- Covers the bowl of a spin coater while a wafer spins. It swings up by hand through 110° and must let some air in on the hinge side.
- Splashed with acetone, PGMEA, isopropanol and resist; 0 to 40 °C.
- In mm from the bowl's centre; the hinges are on the +x side.
- Seat in the PTFE bowl block: 296 across, 5.5 deep; the bowl inside it is 286. The seat's width shrinks by up to 1.5 in the cold.
- Hinge axis: x 143, 6.5 above the block's top. The hinges rest on the lid through a 0.5 pad.
- Four M3 hinge screws: x 130.3, y ±7.6 and ±39.4, in sleeves of 4.8. They clamp the lid on a strip 89 long.
- Knob: M4 screw in a 5.8 sleeve at x -127.
- The hinges resist with 1.6 N m in all.
- Production: 200 a year.

Acetone attacks acrylic and polycarbonate, so the lid is quartz. It is cut and core-drilled from 5 mm plate, and its rim is ground. With the 0.5 mm pad on top, 5 mm fills the seat's depth exactly.

The disc is 292 mm across. That leaves 2 mm all round in the seat, more than the cold takes away, and the rim still rests 3 mm on the ledge.

On the hinge side a flat cuts the disc off at 140 mm. A full circle would reach 146 mm, past the hinge axis, and that part would press down into the ledge as the lid opens. The flat also ends 3 mm inside the bowl's wall, and air enters through that gap.

The holes are 5 and 6 mm, a loose fit on the sleeves, so no screw touches the quartz. Between the hinge holes 69 mm of the clamped 89 mm remains. The hinges' friction bends it with 1,600 / (69 x 5² / 6) = 5.6 MPa. The edges round the outline have a 0.3 mm chamfer against chipping.

The part in CadQuery (millimetres):

```python
"""Lid. z = 0 is its upper face, 0.5 below the block's top."""

import math

import cadquery as cq

LID_D = 292
LID_T = 5
LID_FLAT = 140
LID_CHAMFER = 0.3
KNOB_R = 127
HINGE_R = 143
HINGE_YS = (-23.5, 23.5)
LEAF_HOLE_X, LEAF_HOLE_YS = 12.7, (-15.9, 15.9)
LID_HOLES = [(HINGE_R - LEAF_HOLE_X, y + v) for y in HINGE_YS for v in LEAF_HOLE_YS]
LID_HOLE_D = 5
KNOB_HOLE_D = 6

flat_y = math.sqrt((LID_D / 2) ** 2 - LID_FLAT**2)

lid = (
    cq.Workplane("XY")
    .moveTo(LID_FLAT, flat_y)
    .threePointArc((-LID_D / 2, 0), (LID_FLAT, -flat_y))
    .close()  # the flat swings clear of the seat and lets air in under the hinges
    .extrude(-LID_T)
    .edges("not |Z")
    .chamfer(LID_CHAMFER)
)
lid = lid.pushPoints(LID_HOLES).hole(LID_HOLE_D)
lid = lid.pushPoints([(-KNOB_R, 0)]).hole(KNOB_HOLE_D)

result = lid
```
